Whatever way the pipette's handle is turned, its ejector must reach two push rods in the head. This part joins them. x counts up the axis from the head's lower face, y along the row of tips.

It slides 6 mm down a 12 mm tube, inside a neck of 19.5 mm bore. A finger in the handle, 5 mm wide and reaching from radius 6.3 to 8.8 mm, presses at x 95.4 with up to 38 N, at any angle.

The 2 mm rods stand at y ±9 and end at x 65.5. Each has a 4 mm clip at 63.3 to 63.7, by which it must be lifted again. A spring, 13.9 mm outside, pushes up at x 76.

In the way are 6.8 mm screw bosses at x 83, y ±8.5, and ribs at x 84.4 to 86.2, from y ±4 outward. The channels for the rods' ends are 7.3 mm wide, out to y 11.6. Below, the pistons' bar rises to x 53.9. 5,000 a year.

The finger may press anywhere on the circle, so the top is a full ring, 19 mm across. Bosses and ribs reach the tube below it. The part therefore becomes a cage: two rings joined by posts at front and back. The posts are 7 mm wide and pass the ribs with 0.5 mm to spare. After the 6 mm stroke the upper ring is still about 0.6 mm above the ribs.

The push is off centre and tries to tilt the cage. With 19.4 mm of guided length, this puts only 38 x 7.4 / 19.4 = 14 N on each end. The tube takes it at the lower end. At the top the ring leans on the neck, where it has 0.25 mm of play all round, against 0.28 mm on the tube.

Two legs run down outside the spring. In each foot the rod's end bears under a 1.8 mm roof, and its clip lies in a pocket, so the returning spring lifts the rods too. At full travel the feet stop at x 54.7, 0.8 mm above the pistons' bar.

It is moulded in acetal, which slides well on the tube. The halves form windows and pockets. One slide forms the bore, the other the room between the legs.

The part in CadQuery (millimetres):

```python
"""Ejector collar. Two rings that slide on the tube, with posts that pass the neck's screws, and two legs that stand on the push rods."""

from math import radians, tan
import cadquery as cq

DRAFT = 0.6
PITCH = 9
NECK_BORE_R = 9.75
PUSH_D = 2
PUSH_X = 2.5
PUSH_L = 63
COLLAR_FOOT, PUSH_CLIP_X, COLLAR_X, COLLAR_TOP, COLLAR_POST = 60.7, 63.3, 76, 95.4, 3.5
TUBE_R = 6


def turned(profile):
    """A round body from (place along the axis, radius) points."""
    return cq.Workplane("XY").polyline(profile).close().revolve(360, (0, 0, 0), (1, 0, 0))


def ring(start, end, d):
    return cq.Workplane("YZ", origin=(start, 0, 0)).circle(d / 2).extrude(end - start)


def block(x0, x1, y0, y1, z0, z1):
    return cq.Workplane("XY", origin=(x0, y0, z0)).box(x1 - x0, y1 - y0, z1 - z0, centered=False)


def pad(centre, length, width, z0, z1, draft=DRAFT):
    """A rectangle that has its size at z0 and widens toward z1."""
    grow = abs(z1 - z0) * tan(radians(draft))
    return (
        cq.Workplane("XY", origin=(*centre, z0))
        .rect(length, width)
        .workplane(offset=z1 - z0)
        .rect(length + 2 * grow, width + 2 * grow)
        .loft(ruled=True)
    )


def rib(x0, x1, y0, y1, z0, z1):
    return pad(((x0 + x1) / 2, (y0 + y1) / 2), abs(x1 - x0), abs(y1 - y0), z0, z1)


def across(body):
    """Turns a body's z to y."""
    return body.rotate((0, 0, 0), (1, 0, 0), -90)


def collar_bore():
    return turned([(COLLAR_X, 0), (COLLAR_X, TUBE_R + 0.1), (COLLAR_TOP, TUBE_R + 0.28), (COLLAR_TOP, 0)])


def collar_gap():
    """The room between the collar's legs."""
    return rib(-12, 12, -7.15, 7.15, COLLAR_X, COLLAR_FOOT - 1).rotate((0, 0, 0), (0, 1, 0), 90)


r, lower, upper = NECK_BORE_R - 0.25, COLLAR_X + 3, COLLAR_TOP - 2.5

leg = (
    block(COLLAR_FOOT + 1, COLLAR_X + 1, 7, 9.1, -2.5, 2.5)
    .union(across(rib(COLLAR_FOOT, PUSH_X + PUSH_L + 1.8, -3.3, 3.3, 10.9, 7)))
    .cut(across(rib(PUSH_CLIP_X - 0.1, PUSH_X + PUSH_L - 0.02, -2.25, 2.25, 7, 11)))
    .cut(ring(COLLAR_FOOT - 1, PUSH_CLIP_X, PUSH_D + 0.15).translate((0, PITCH, 0)))
)
posts = ring(COLLAR_X, COLLAR_TOP, 2 * r).intersect(
    block(COLLAR_X, COLLAR_TOP, -COLLAR_POST, COLLAR_POST, -r - 1, r + 1)
)

result = (
    leg.union(leg.mirror("XZ"))
    .cut(collar_gap())
    .union(posts)
    .union(turned([(COLLAR_X, 0), (COLLAR_X, r), (lower - 0.1, r), (lower + 0.2, 0)]))
    .union(turned([(upper - 0.2, 0), (upper + 0.1, r), (COLLAR_TOP, r), (COLLAR_TOP, 0)]))
    .cut(collar_bore())
)
```
